We need the support under both front-wheel housings of a tracked mine robot. Each housing slides fore and aft to tension its track and is then clamped down on this part.

Datum: the robot's centre line, at the front face of a cross plate.

- Cross plate: lower edge level with the part's underside.
- Side frames: inner faces at x = ±250, ending 203 ahead of the datum and reaching 6 below the part's underside.
- Housings: 130 wide, centred at x = ±185, with flat undersides level with the part's top. In the normal position the screw heads on their rear ends are 33 ahead.
- Each housing has four M10 threads in its underside. In the normal position they lie at x = ±150 and ±220, 170 ahead, and at x = ±165 and ±205, 59 ahead.
- Travel from there: 8 forward, 22 back.

The track pulls each housing back with 4 kN at x = 340. A screw at x = 228 takes the push; the clamped joint helps resist the remaining 450 N m of twist. Wet, gritty floor below. Ten a year.

The part has to tie the cross plate to both side frames and let eight bolts travel 30 mm. A flat plate does both, so it is laser-cut from 8 mm S355 and welded in along the cross plate and the frames. Along the frames the weld is a 5 mm fillet underneath only: the housings reach x = ±250, and a bead on top would hold them off the plate. Along the cross plate the same fillet goes on top, where a housing drawn fully back still stays 11 away.

It is 500 wide, to fill the space between the frames, and 191 deep. Each bolt gets a slot 11 wide and 40 long, which gives an M10 bolt its 30 mm. As the travel is 22 back and 8 forward, the slots are centred 7 behind the normal bolt positions. The front slots end 8 from the front edge.

No housing stands within 120 of the centre line, so a mouth 240 wide is cut in from the front, with 25 mm inner corners. That takes out about 2.4 kg. A strip 30 deep stays along the cross plate and joins the two halves, each 130 wide like the housing above it.

The part in CadQuery (millimetres):

```python
"""Tension shelf. The brief's datum lies at y = 240, and the underside at z = 0."""

import cadquery as cq

FRONT_Y = 525
FRAME_X = 250
FRAME_FRONT = 443
WEB_Y, WEB_T, SHELF_T = 230, 10, 8
SLACKEN, TIGHTEN = 22, 8  # the tensioner's travel back and forward
CASE_W = 130
UNIT_X = FRAME_X - CASE_W / 2
CLAMP_BOLTS = [(side * x, y) for side in (-1, 1) for x, y in ((35, 115), (20, 226))]
CLEAR = {3: 3.4, 4: 4.5, 5: 5.5, 6: 6.6, 8: 9, 10: 11, 12: 13.5}


def span(x0, x1, y0, y1):
    """A rectangle by its edges, as thick as the shelf."""
    return (
        cq.Workplane("XY")
        .center((x0 + x1) / 2, (y0 + y1) / 2)
        .rect(x1 - x0, y1 - y0)
        .extrude(SHELF_T)
    )


window = span(-120, 120, WEB_Y + WEB_T + 30, FRAME_FRONT + 40).edges("|Z").fillet(25)

slots = (
    cq.Workplane("XY")
    .pushPoints([(s * (UNIT_X + x), FRONT_Y - y + (TIGHTEN - SLACKEN) / 2) for s in (-1, 1) for x, y in CLAMP_BOLTS])
    .slot2D(SLACKEN + TIGHTEN + 10, CLEAR[10], 90)
    .extrude(SHELF_T)
)

shelf = span(-FRAME_X, FRAME_X, WEB_Y + WEB_T, FRAME_FRONT - 12).cut(window).cut(slots)

result = shelf
```
